In a fish gripper, a spring high in a tube must push down a pin that lies below a fixed pin. This part carries the force past the fixed one.

Datum: the moving pin at rest. It is 4 mm thick, crosses the tube and rises 13 mm. The fixed pin, also 4 mm, lies parallel to it, 22 mm above the datum. Two flat jaws swing on the fixed pin, with a gap of only 1.2 mm between them on the tube's middle plane; their tops reach 27.4 mm above the datum. The tube's bore is 17 mm.

The spring is 15 mm across and presses through a standard M8 washer (16 x 8.4 x 1.6 mm). The washer has to stay clear of the jaws and centred. The spring's fixed upper seat is 82 mm above the datum, and at rest the spring needs at least 45 mm of length. Force: 15 to 22.5 N. Wet conditions; 30,000 a year.

Only a flat strip fits in a 1.2 mm gap, so this is a blank of 1 mm 304 stainless, pierced and cut in one die and tumbled.

The moving pin sits in a 4.1 mm hole. Above it, a 4.2 mm slot lets the strip slide past the fixed pin, with 0.8 mm to spare at each end of the 13 mm stroke, so the strip never becomes the stop. The strip is 9 mm wide. Beside the slot 2.4 mm remains on each side, and 22.5 N on those 4.8 mm² is under 5 MPa.

At the top it widens to 15.6 mm, which carries the washer on two shoulders and still passes the 17 mm bore. The shoulders stand 31 mm above the pin, so the washer clears the jaws by 3.6 mm at rest and the spring keeps 49 mm. A tongue, 7.2 mm wide and 7 mm high, passes through the washer's hole and centres it across the strip's width. Across the strip's thickness the tongue is too thin for that, and the tube's bore keeps the washer within 0.5 mm of the middle.

CAD program (CadQuery, mm):

```python
"""Follower. Origin on the cam pin. It leads the spring's force round the pivot."""

import cadquery as cq

CAM_Z = 43
PIN_HOLE = 4.1
PIN_SLOT = 4.2
PIVOT_Z, STROKE, SLOT_SPARE = 65, 13, 0.8  # the fixed pin's height, on the same scale as CAM_Z; the moving pin's stroke; the slot's spare at each end
CAM_DROP = PIVOT_Z - CAM_Z
FOLLOWER_T = 1
FOLLOWER_L = 31
FOLLOWER_SIDE = [(4.5, -4.5, 4), (4.5, 27, 1), (7.8, 27, 1), (7.8, FOLLOWER_L, 0.5), (3.6, FOLLOWER_L, 0.5), (3.6, 38, 2)]
FOLLOWER_SLOT = [(0, CAM_DROP - STROKE - SLOT_SPARE), (0, CAM_DROP + SLOT_SPARE)]


def rounded(corners, thickness):
    """A plate through corners (x, y, radius)."""
    plate = cq.Workplane("XY").polyline([c[:2] for c in corners]).close().extrude(thickness)
    for x, y, r in corners:
        plate = plate.edges(cq.selectors.NearestToPointSelector((x, y, thickness / 2))).fillet(r)
    return plate


def both_sides(corners):
    return corners + [(-x, y, r) for x, y, r in reversed(corners)]


slot_length = FOLLOWER_SLOT[1][1] - FOLLOWER_SLOT[0][1] + PIN_SLOT

pin_openings = (
    cq.Workplane("XY")
    .circle(PIN_HOLE / 2)
    .moveTo(0, CAM_DROP - STROKE / 2)
    .slot2D(slot_length, PIN_SLOT, 90)
    .extrude(FOLLOWER_T)
)

follower = rounded(both_sides(FOLLOWER_SIDE), FOLLOWER_T).cut(pin_openings)

result = follower
```
